- Forearm of a bench robot hand: it encloses the boards, carries 1.2 kg of wrist and hand, plus 0.3 kg held 130 mm off the axis, and takes a 10 N knock 500 mm above the bench.
- Datum: vertical axis, bench z = 0, palm side at 90°.
- Base: seat at z 38.6, covered to z 40; four 3.2 mm screw holes on radius 44.7 at 0/90/180/270°.
- Collar: sits at z 121, same holes, in four tabs 8 mm wide that reach into its bore, bore radius 50.55. On the palm side its skin is open beside a 21 mm ear up to z 137.6, with a backing of radius 48.85; the tube fills this. Each opening's outer edge slopes from 13.6 mm outside to 12.9 mm inside a line 35° from the ear.
- Boards inside reach radius 39.
- Toggle switch, 10 mm neck, body 13 × 17 mm: 155°, z 57.
- 16 mm push button: 59°, z 88. USB plug, 17 mm hole: 59°, z 60.
- Glued trim outside, inner radius 52.35.
- Two a year, indoors.

The knock bends the tube's foot with 10 × 0.46 = 4.6 N m, or about 0.3 MPa in the wall, so room and printing set the wall, not strength. It is a PLA print, made upright. The bore has a radius of 49 mm and the wall is 3.3 mm, or 2.3 mm under the 48 flutes.

Four ribs inside take tapping screws from both ends. A lip 4 mm high enters the collar with 0.15 mm a side, and its gaps at the ribs set the collar's angle. On the palm side two horns rise into the collar's openings.

Switch, button and USB bush need flat seats on a round wall. The switch gets a pod with a face 60 mm from the axis and a 2.5 mm wall; its underside slopes at 45° and prints without support. Button and bush get hexagonal panels 4.5 mm thick.

The part in build123d (millimetres):

```python
"""Forearm tube."""

import math
from build123d import *

PLAY = 0.3  # a side, between prints that slide
ST29_PILOT = 2.3
QUARTERS = (0, 90, 180, 270)
BASE_R = 78.0
BASE_TOP = 40.0
TUBE_Z, TUBE_TOP, TUBE_R, TUBE_BORE_R, TUBE_LIP, TUBE_LIP_R = 38.6, 121.0, 52.3, 49.0, 4.0, 50.4
FLUTES, FLUTE_DEPTH, RIB_CIRCLE, RIB_R = 48, 1.0, 44.7, 4.0
BUTTON_ANGLE, BUTTON_Z, USB_Z, PANEL_R, PANEL_T = 59, 88.0, 60.0, 52.5, 4.5
POD_ANGLE, POD_R, POD_W, POD_TOP, POD_WALL, SWITCH_Z = 155, 60.0, 21.0, 72.0, 2.5, 57.0
USB_HOLE = 17.0
RISE_ANGLE = 35
RISE_RUN = 26.0
BACKING_ANGLES = (7, 62)
COLLAR_TOP = 137.6
EAR_R = 61.0
EAR_W = 21.0
UP = (Align.CENTER, Align.CENTER, Align.MIN)
Z = Vector(0, 0, 1)


def sin(degrees):
    return math.sin(math.radians(degrees))


def cos(degrees):
    return math.cos(math.radians(degrees))


def polar(r, angle, at=(0, 0)):
    return at[0] + r * cos(angle), at[1] + r * sin(angle)


def facing(at, out, x=None):
    """A place whose z points along `out`."""
    return Plane(origin=at, z_dir=out, x_dir=x).location


def radial(angle):
    """The upright plane through the wrist's axis: x outward, y up."""
    return Plane(origin=(0, 0, 0), x_dir=(*polar(1, angle), 0), z_dir=(*polar(1, angle - 90), 0))


def panel(angle, r, z):
    """The plane that touches a round wall from outside: y up, z outward."""
    return Plane(origin=(*polar(r, angle), z), x_dir=(*polar(1, angle + 90), 0), z_dir=(*polar(1, angle), 0))


def outline(points):
    return upward_face(Wire.make_polygon([(x, y, 0) for x, y in points]))


def upward_face(wire):
    face = Face(wire)
    return face if face.normal_at().Z > 0 else -face


def wedge(a0, a1, r=90.0):
    return outline([(0, 0), *(polar(r, a0 + (a1 - a0) * k / 4) for k in range(5))])


def slab(sketch, z0, z1, plane=Plane.XY, mode=Mode.ADD):
    """Extrudes a sketch between two heights over a plane."""
    extrude(plane.offset(z0) * sketch, z1 - z0, dir=plane.z_dir, mode=mode)


def turned(points, mode=Mode.ADD):
    """Revolves an outline of (r, z) about Z."""
    revolve(Plane.XZ * outline(points), Axis.Z, mode=mode)


def block(xs, ys, zs, mode=Mode.ADD):
    with Locations((sum(xs) / 2, sum(ys) / 2, sum(zs) / 2)):
        Box(*(abs(b - a) for a, b in (xs, ys, zs)), mode=mode)


def boss(at, along, d, height, mode=Mode.ADD):
    with Locations(facing(at, along)):
        Cylinder(d / 2, height, align=UP, mode=mode)


def hole(at, along, d, depth):
    boss(at, along, d, depth, Mode.SUBTRACT)


BUTTON_PANEL, USB_PANEL = panel(BUTTON_ANGLE, PANEL_R, BUTTON_Z), panel(BUTTON_ANGLE, PANEL_R, USB_Z)
SWITCH_PANEL = panel(POD_ANGLE, POD_R, SWITCH_Z)


def tube_foot(room):
    """The forearm tube's section with its four screw ribs, grown by `room`."""
    r, depth = RIB_R + room, TUBE_BORE_R - RIB_CIRCLE + 0.5
    with BuildSketch() as s:
        Circle(TUBE_R + room)
        Circle(TUBE_BORE_R - room, mode=Mode.SUBTRACT)
        with PolarLocations(RIB_CIRCLE, len(QUARTERS)):
            Circle(r)
            add(outline([(0, -r), (depth, -r - 1), (depth, r + 1), (0, r)]))
    return s.sketch


def rises(room):
    """Bounds the two horns of the tube, beside the collar's palm-side ear."""
    ear, top, half = EAR_W / 2 + PLAY - room, COLLAR_TOP - PLAY + room, RISE_RUN / 2
    side = [(-RISE_RUN, TUBE_TOP), (half + 2 * room, TUBE_TOP), (room / 2 - half, top), (-RISE_RUN, top)]
    with BuildPart() as p:
        for s in (-1, 1):
            slab(outline([(s * u, z) for u, z in side]), 35, EAR_R, panel(90 + s * RISE_ANGLE, 0, 0))
        block((-ear, ear), (0, BASE_R), (TUBE_TOP, COLLAR_TOP), Mode.SUBTRACT)
    return p.part


with BuildSketch() as fluted:
    add(tube_foot(0))
    with PolarLocations(TUBE_R, FLUTES, start_angle=180 / FLUTES):
        add(outline([(0, -1.5), (0, 1.5), (-FLUTE_DEPTH, 0.5), (-FLUTE_DEPTH, -0.5)]), mode=Mode.SUBTRACT)
with BuildPart() as p:
    slab(fluted.sketch, TUBE_TOP, COLLAR_TOP)
    add(rises(0), mode=Mode.INTERSECT)
    slab(fluted.sketch, TUBE_Z, TUBE_TOP)
    with BuildSketch(Plane.XY.offset(TUBE_TOP)):  # the lip locates and clocks the collar
        Circle(TUBE_LIP_R)
        Circle(TUBE_BORE_R, mode=Mode.SUBTRACT)
        with PolarLocations(TUBE_BORE_R, 4):
            Rectangle(8, 2 * (RIB_R + PLAY), mode=Mode.SUBTRACT)
        add(wedge(89 - BACKING_ANGLES[1], 91 + BACKING_ANGLES[1]), mode=Mode.SUBTRACT)
    extrude(amount=TUBE_LIP)
    turned([(TUBE_LIP_R, TUBE_TOP + TUBE_LIP - 0.7), (TUBE_LIP_R, TUBE_TOP + TUBE_LIP),
            (TUBE_LIP_R - 0.4, TUBE_TOP + TUBE_LIP)], Mode.SUBTRACT)
    low, back = BASE_TOP + PLAY, TUBE_BORE_R - 1.2
    slab(outline([(back, low + 2), (TUBE_BORE_R, low), (TUBE_R - 1, low), (POD_R, low + POD_R - TUBE_R + 1),
                  (POD_R, POD_TOP - 3), (POD_R - 4, POD_TOP), (back, POD_TOP)]),
         -POD_W / 2, POD_W / 2, radial(POD_ANGLE))
    for s in (-1, 1):  # the pod's two edges are broken
        slab(outline([(-20, BASE_TOP), (20, BASE_TOP), (20, POD_TOP), (-20, POD_TOP)]), 0, 5,
             panel(POD_ANGLE + s * (180 - POD_ANGLE), POD_R - 2.5, 0), Mode.SUBTRACT)
    slab(outline([(-7, -8.8), (7, -8.8), (7, 8.8), (4, 11.8), (-4, 11.8), (-7, 8.8)]), -15, -POD_WALL, SWITCH_PANEL,
         Mode.SUBTRACT)
    hole(SWITCH_PANEL.origin, -SWITCH_PANEL.z_dir, 10.3, POD_WALL)
    for plane, seat, bore in ((BUTTON_PANEL, 11, 16.3), (USB_PANEL, 11, USB_HOLE)):
        slab(outline([polar(seat / cos(30), a + 30) for a in range(0, 360, 60)]), -PANEL_T, 0, plane)
        hole(plane.origin, -plane.z_dir, bore, PANEL_T + 1)
    for a in QUARTERS:
        hole((*polar(RIB_CIRCLE, a), TUBE_Z), Z, ST29_PILOT, 9)
        hole((*polar(RIB_CIRCLE, a), TUBE_TOP), -Z, ST29_PILOT, 9)

result = p.part
```
